At the upstream end of a small underwater thruster, the motor's fixed base ends in a flat, hollow face 40 mm across, and this part closes it and leads the water smoothly past. Two posts in that face, 14 mm either side of the axis, take 2.9 x 13 mm thread-forming screws in pilot holes 10 mm deep. A 5 mm motor lead comes out of the face parallel to the axis, 11 mm from it and square to the line of the screws, and must run on forward. Water passes at up to about 4 m/s, fresh or salt. The maker needs 60 a year, and the part must come off with a screwdriver from the front.

Its outline starts at the base's 40 mm and closes to a blunt tip 20 mm ahead. It is printed solid in ASA, standing on its flat face with the tip up.

The screws seat 4 mm from that face. With 13 mm of length they go 9 mm into the posts and stay clear of the pilot holes' ends. Above each seat a slot 6.2 mm wide runs out through the side of the cone, so a driver goes straight in along the axis, and the 5.5 mm head lies below the surface.

The lead has a 6 mm hole, half a millimetre clear all round. In the middle of the flat face is a pocket 14 mm across. It ends in a cone, about 41° from the axis, so it prints without supports.

The model, in CadQuery:

```python
"""Nose cone. z = 0 is the tip and z = 20 the flat face on the motor's base, so it is turned over for printing."""

import cadquery as cq

CLEAR = {2: 2.4, 2.2: 2.6, 2.9: 3.4, 3: 3.4, 3.5: 4, 4: 4.5, 5: 5.5}  # clearance holes, by screw
HUB_R = 20
DUCT_FRONT = 20
NOSE_SCREW_R, NOSE_SEAT_Z = 14, 16
LEAD_D, LEAD_R = 5, 11  # the motor's lead, and how far from the axis it leaves

NOSE_SCREWS = [(NOSE_SCREW_R, 0), (-NOSE_SCREW_R, 0)]

body = (
    cq.Workplane("XZ")
    .moveTo(0, 0)
    .threePointArc((4.5, 0.9), (9, 3.2))
    .threePointArc((16.8, 10.3), (HUB_R, DUCT_FRONT))
    .lineTo(0, DUCT_FRONT)
    .close()
    .revolve(360, (0, 0), (0, 1))
)
hollow = (
    cq.Workplane("XZ")
    .polyline([(0, 8), (7, 16), (7, DUCT_FRONT), (0, DUCT_FRONT)])
    .close()
    .revolve(360, (0, 0), (0, 1))
)
seats = (
    cq.Workplane("XY")
    .pushPoints([(1.5 * x, y) for x, y in NOSE_SCREWS])
    .slot2D(NOSE_SCREW_R + 6.2, 6.2)
    .extrude(NOSE_SEAT_Z)
)

result = (
    body.cut(hollow)
    .copyWorkplane(cq.Workplane("XY", origin=(0, 0, DUCT_FRONT)))
    .pushPoints(NOSE_SCREWS)
    .hole(CLEAR[2.9])
    .cut(seats)
    .copyWorkplane(cq.Workplane("XY", origin=(0, 0, DUCT_FRONT)))
    .pushPoints([(0, LEAD_R)])
    .hole(LEAD_D + 1)
)
```
